Design the loading surface of a 1,000 kg carrier, 100 a year. It drops into a steel frame whose opening is 1,158 x 708 mm with 4 mm corner radii, and must finish flush with it. A 2 mm support sheet lies 15 mm below the frame's top.

From the deck's centre (across, along), eight M12 cap screws stand on that sheet at (±240, ±152) and (±157, ±237), with heads 18 mm across and 12 high. They hold the deck to the machine and must come out with the panel in place. The sheet has 9 mm holes for M8 at (±337, ±150), (±337, ±450) and (±190, ±558).

The worst load is a pallet's middle runner, 145 mm wide, with 4.9 kN spread over 1,200 mm; the cross tubes below leave 434 mm clear. Rain, mud, dragged stone.

Flush with the frame means 15 mm thick. Plywood of that thickness is light, can be replaced when it is worn, and needs only a router and no tooling.

Taking the runner's own width alone and ignoring the steel sheet, 4.1 N/mm over 434 mm gives 96 Nm, or 18 MPa. Good structural plywood carries more than twice that.

The panel measures 1,156 x 706 mm, so a 1 mm gap runs all round for swelling and for water to leave. Its corners have the frame's 4 mm radius. Each deck screw stands in a 26 mm hole right through: there is 4 mm round the head, which lies 3 mm below the surface, and a hex key reaches it from above. Twelve countersinks of 18 mm keep the M8 screws flush, so nothing catches a pallet. The panel is faced with anti-slip phenolic film against wet. The film guards only the faces, so after routing the outer edges, the eight wells and the twelve screw holes get two coats of edge sealer; left bare, the plies there would soak up water and swell.

The model, in CadQuery:

```python
"""Deck panel."""

import cadquery as cq

DECK_W = 780
DECK_L = 1230
DECK_RIM = 36
PANEL_T = 15
WINDOW_R = 4
BOLT_WELL_D = 26
PANEL_SINK_D = 18
TUBE_X = 240
LONG_BOLT_Y = 152
CROSS_BOLT_X = 157
CROSS_TUBE_Y = 237
DECK_BOLTS = [(a * x, b * y) for x, y in ((TUBE_X, LONG_BOLT_Y), (CROSS_BOLT_X, CROSS_TUBE_Y)) for a in (-1, 1) for b in (-1, 1)]
PANEL_SCREWS = [(a * x, b * y) for x, y in ((337, 150), (337, 450), (190, 558)) for a in (-1, 1) for b in (-1, 1)]
CLEAR = {3: 3.4, 4: 4.5, 5: 5.5, 6: 6.6, 8: 9, 10: 11, 12: 13.5}

result = (
    cq.Workplane("XY")
    .rect(DECK_W - 2 * DECK_RIM - 2, DECK_L - 2 * DECK_RIM - 2)
    .extrude(-PANEL_T)
    .edges("|Z")
    .fillet(WINDOW_R)
    .faces(">Z")
    .workplane(origin=(0, 0, 0))
    .pushPoints(DECK_BOLTS)
    .hole(BOLT_WELL_D)
    .pushPoints(PANEL_SCREWS)
    .cskHole(CLEAR[8], PANEL_SINK_D, 90)
)
```
